The mast inside our guide robot is four 30 x 30 posts, and this part joins their tops. The robot's head stands on it, and the front body shell hangs on to it.

Datum: the robot's centre line at the post tops; x across, -y to the front.

- Posts centred at x = ±115, y = -25 and 75, with M8 threads 24 deep in their ends, for screws 25 long.
- Two shell blocks bear against the underside, with M5 threads at x = ±150, y = -45.
- The head rests on the upper face. Its M4 screws come down at x = ±70, y = ±100, when nobody can reach underneath any more.
- Leads to the head rise at x = -62 to 2, y = 20 to 40, with their plugs.
- The body's inside is a rounded square here, 182 in half width and 153 in half depth.

Someone may push the body sideways with 50 N. Indoors; 20 a year.

Everything that meets here lies in one plane, so a flat plate does the job: 4 mm aluminium 5052, laser cut and anodised. The M8 screws then reach 21 into the posts' 24 mm threads.

The outermost holes set the outline. The shell blocks' holes at x = ±150 and the head's at y = ±100 each keep 15 to the edge, which gives 330 x 230. Corners of radius 50 follow the rounded body.

The head's screws need threads that stay put once the underside is closed off. I press M4 clinch nuts into 5.4 holes from below; the head's screws pull them tighter into the sheet, and this alloy is soft enough to take them.

A window of 150 x 120 lets the leads through with plugs on. It leaves more than 20 of metal to every post hole and nut, so the plate still ties the four posts into a stiff frame.

The model, in CadQuery:

```python
"""Top plate."""

import cadquery as cq

CLEAR = {3: 3.4, 4: 4.5, 5: 5.5, 6: 6.6, 8: 9, 10: 10.5}
CLINCH = {4: (5.4, 7.9), 5: (6.4, 8.7)}  # hole and body of self-clinching nuts
POST_X = 115
POST_Y = (-25, 75)
TOP_PLATE, TOP_PLATE_R, TOP_WINDOW = (330, 230, 4), 50, (150, 120)
NECK_SCREW = (150, -45)
HEAD_SCREWS = [(x, y) for x in (-70, 70) for y in (-100, 100)]
HANDS = (-1, 1)


def both(points):
    """Points and their mirror images across the centre plane."""
    return [(hand * x, y) for hand in HANDS for x, y in points]


POST_AXES = both([(POST_X, y) for y in POST_Y])

window = (
    cq.Workplane("XY")
    .box(*TOP_WINDOW, TOP_PLATE[2], centered=(True, True, False))
    .edges("|Z")
    .fillet(20)
    .translate((0, 10, 0))
)

result = (
    cq.Workplane("XY")
    .box(*TOP_PLATE, centered=(True, True, False))
    .edges("|Z")
    .fillet(TOP_PLATE_R)
    .cut(window)
    .faces(">Z")
    .workplane(origin=(0, 0, 0))
    .pushPoints(POST_AXES)
    .hole(CLEAR[8])
    .pushPoints(both([NECK_SCREW]))
    .hole(CLEAR[5])
    .pushPoints(HEAD_SCREWS)
    .hole(CLINCH[4][0])
)
```
